Inverters and safety gear stand in a closed bay low in a deburring machine. A fan keeps the bay under slight pressure so that steel dust stays out. Each half has a hatch that needs a removable closure.

- Hatch: 550 × 480 mm in a flat sheet wall.
- Seal: foam strip 16 mm wide and 3 mm thick on the wall round the hatch, to be squeezed to 2 mm. Its middle line is a rectangle of 570 × 514 mm.
- Threads in the wall: eight M5 on that line, measured from the hatch's centre at (±140, ±257) and (±285, ±140) mm.
- Way out: through a front opening 600 mm wide with 630 mm clear height.
- One person takes it off; no load but the seal and the air.
- 40 needed a year.

Everything here serves an even squeeze on the foam. The strip's outside measures 586 × 530 mm, so the cover is 592 × 536 mm: its flat part just carries the whole strip, and it still passes the 600 mm opening.

One millimetre DC01 is light to handle but would bow between screws up to 280 mm apart. All four edges are therefore folded up 12 mm. The folds point away from the bay, so the sealing face stays flat and the fingers get a rim to hold. They stop short at the corners, which need no welding.

Eight 5.5 mm holes match the M5 threads and run through the middle of the strip, so it is pressed evenly on both sides of each screw.

On foam alone, nothing stops the squeeze at 2 mm: a firmly tightened screw crushes the foam round it and dents the sheet. Each screw therefore has a 2 mm stop between cover and wall: two plain M5 washers, 10 mm across and 1 mm thick, in a 10 mm hole punched in the foam. That leaves 3 mm of foam on either side of them. The washers are glued to each other and to the wall, in line with the thread, so that none drops into the bay when the cover comes off.

The sheet is laser cut, folded on the press brake and powder coated by itself, as it is a loose part.

The part in CadQuery (millimetres):

```python
"""Bay cover."""

import math

import cadquery as cq

LINER = 1
CLEAR = {4: 4.5, 5: 5.5, 6: 6.6, 8: 9, 10: 11}  # clearance holes by thread
COVER = (592, 536)
COVER_FLANGE = 12
COVER_PITCH = 280
GASKET = (570, 514)
SIDES = (-1, 1)


def grid(x, y):
    return [(i * x, j * y) for i in SIDES for j in SIDES]


def flange_section(plane, root, t, depth):
    """A right-angle bend of inside radius t and its flange, rising from the sheet's edge at root."""
    c = math.sqrt(0.5)
    return (
        cq.Workplane(plane)
        .moveTo(root, 0)
        .threePointArc((root + 2 * t * c, 2 * t * (1 - c)), (root + 2 * t, 2 * t))
        .lineTo(root + 2 * t, depth)
        .lineTo(root + t, depth)
        .lineTo(root + t, 2 * t)
        .threePointArc((root + t * c, 2 * t - t * c), (root, t))
        .close()
    )


def tray(length, width, t, ends, sides, short=0):
    """A sheet on z = 0 with flanges folded up at its ends (X) and sides (Y), which stop short of the corners."""
    x, y = length / 2 - 2 * t, width / 2 - 2 * t
    end = flange_section("XZ", x, t, ends).extrude(y - short, both=True)
    side = flange_section("YZ", y, t, sides).extrude(x - short, both=True)
    return (
        cq.Workplane("XY")
        .box(2 * x, 2 * y, t, centered=(True, True, False))
        .union(end)
        .union(end.mirror("YZ"))
        .union(side)
        .union(side.mirror("XZ"))
    )


# Each screw passes two M5 washers in the foam, which stop the squeeze at 2
COVER_SCREWS = grid(COVER_PITCH / 2, GASKET[1] / 2) + grid(GASKET[0] / 2, COVER_PITCH / 2)

cover = tray(*COVER, LINER, COVER_FLANGE, COVER_FLANGE, LINER)
cover = cover.cut(
    cq.Workplane("XY").pushPoints(COVER_SCREWS).circle(CLEAR[5] / 2).extrude(LINER)
)

result = cover
```
